Needed at 120,000 a year, this liner keeps the copper in one slot of a 220 V motor off the steel. The slot is 36 mm long. Measured outward from the motor's axis along its middle, it is 3.2 mm wide at 40.0 mm, 11.7 wide at 41.2, 17.3 wide at 51.5, and closes in a shallow V at 53.8; its corners have R0.5. Wire is laid in by a needle through the mouth, and a wedge later bears on the inner slopes. Insulators back the liner for 3 mm beyond each end of the steel. Temperatures reach 120 °C.

Every 0.1 mm of liner takes room from copper, so I want a thin sheet that survives heat and a rubbing wire: aramid paper card, 0.25 mm thick. A steel-rule die cuts the blanks, which are folded hot to keep their shape.

It follows the slot's walls in one piece. Folds have an inside radius of 0.4 mm, so 0.65 outside, and the card clears the slot's R0.5 corners.

Two lips, 4.2 mm long, fold back over the inner slopes. They stop about 0.1 mm short of the mouth, which covers the steel under the wedge and leaves the needle its way in.

The length is 42 mm, 3 beyond each end of the steel. From wire to steel the surface path is then 3 + 0.25 = 3.25 mm.

The part in build123d (millimetres):

```python
"""Slot liner."""

import math
from build123d import *

SHEET = 0.5
SHEETS = 72
STACK = SHEET * SHEETS
SLOTS = 12
TOOTH_W = 10
TOOTH_ROOT = 52
SHOE_BACK = 41.3
SHOE_SLOPE = 30
SLOT_MOUTH = 3.2
LINER_T, LINER_R, LINER_LIP = 0.25, 0.4, 4.2
LINER_OVER = 3  # beyond each end of the stack: 3.25 of creepage from wire to iron


def slot_wall(inset=0.0):
    """Half a stator slot, about its middle on y: the mouth end of the shoe, the tooth's two corners, and the slot's deepest point."""
    half, slope = math.radians(180 / SLOTS), math.radians(SHOE_SLOPE)
    side, root = TOOTH_W / 2 + inset, TOOTH_ROOT - inset
    back = SHOE_BACK + inset * (1 - math.sin(slope)) / math.cos(slope)
    turn = lambda u, v: (v * math.sin(half) - u * math.cos(half), v * math.cos(half) + u * math.sin(half))
    corner = turn(side, back)
    mouth = (SLOT_MOUTH / 2, corner[1] - (corner[0] - SLOT_MOUTH / 2) * math.tan(slope - half))
    return [mouth, corner, turn(side, root), (0, root / math.cos(half))]


def liner_line():
    """The middle line of a slot liner, from lip to lip."""
    mouth, corner, root, deepest = (Vector(p) for p in slot_wall(LINER_T / 2))
    half = [corner + (mouth - corner).normalized() * LINER_LIP, corner, root]
    return [(p.X, p.Y) for p in half] + [(0, deepest.Y)] + [(-p.X, p.Y) for p in half[::-1]]


with BuildPart() as liner:
    with BuildSketch():
        with BuildLine():
            FilletPolyline(liner_line(), radius=LINER_R + LINER_T / 2)
        trace(line_width=LINER_T)
    extrude(amount=STACK + 2 * LINER_OVER, dir=(0, 0, 1))

result = liner.part
```
